Our cooler, 35 kg, hangs in an opening of a cabinet door. Design the part by which it is held and sealed there.

All sizes are from the opening's centre. The opening is 454 wide and 748 high. The cooler's case is a welded box of 1.2 mm sheet, 441.6 × 741.6 outside, and passes through it. The door has ten holes for M6 bolts: at x ±243, z 0, ±165 and ±330. For security the bolts are turned from inside the cabinet, and no one holds a nut outside. A foam gasket, squeezed to 4 mm on spacers round the bolts, lies against the door's outer face and needs a flat surface all round the opening. Rain and jets to IP55; two people change the unit on site. 500 a year.

I weld a flat frame round the case, outside the door. Bolts from inside then pull it onto the gasket.

The frame is 514 × 790 mm. It overlaps the opening by 30 mm at the sides, where the bolts pass, and by 21 mm above and below, where only the gasket needs width. Its inner edge is 441.9 × 741.9 mm, so it slips over the case with 0.15 mm a side and is held close for welding.

With nobody outside to hold a nut, the threads must be captive. Ten 8.7 mm holes take M6 clinch nuts, which are pressed in from the outer side. The bolts thus pull them into the sheet, not out of it. Their centres are 14 mm from the frame's edge.

The thickness is 2.5 mm, more than twice the case's, to grip the nuts and stay flat between bolts 165 mm apart. Above and below, where there are no bolts, the case that it is welded to stiffens it. It is laser cut from galvanised sheet in one piece, so no joint crosses the gasket, and is coated after welding with its threads masked.

CAD program (OpenSCAD, mm):

```openscad
// Cooler flange, drawn flat about the opening's centre: y here is the door's z, and the gasket lies on the face at z = 0.

$fn = 96;

CLINCH_HOLE = 8.7;  // for M6 clinch nuts
PLAY = 0.3;
COOLER_W = 445;
COOLER_H = 745;
CASE_T = 1.2;
LID_PLAY = 0.5;
CASE_Z0 = CASE_T + LID_PLAY;
CASE_X = COOLER_W / 2 - CASE_Z0;
CASE_Z1 = COOLER_H - CASE_Z0;
FLANGE_W = 514;
FLANGE_H = 790;
FLANGE_T = 2.5;
MOUNT_X = 243;
MOUNT_PITCH = 165;
MOUNTS = [for (s = [-1, 1], k = [-2:2]) [s * MOUNT_X, k * MOUNT_PITCH]];

w = 2 * CASE_X + PLAY;
h = CASE_Z1 - CASE_Z0 + PLAY;

module circles(places, d) {
    for (p = places)
        translate(p)
            circle(d = d);
}

module rounded_rectangle(width, height, r) {
    offset(r = r)
        square([width - 2 * r, height - 2 * r], center = true);
}

linear_extrude(height = FLANGE_T)
    difference() {
        rounded_rectangle(FLANGE_W, FLANGE_H, 6);
        rounded_rectangle(w, h, 2);
        circles(MOUNTS, CLINCH_HOLE);
    }
```
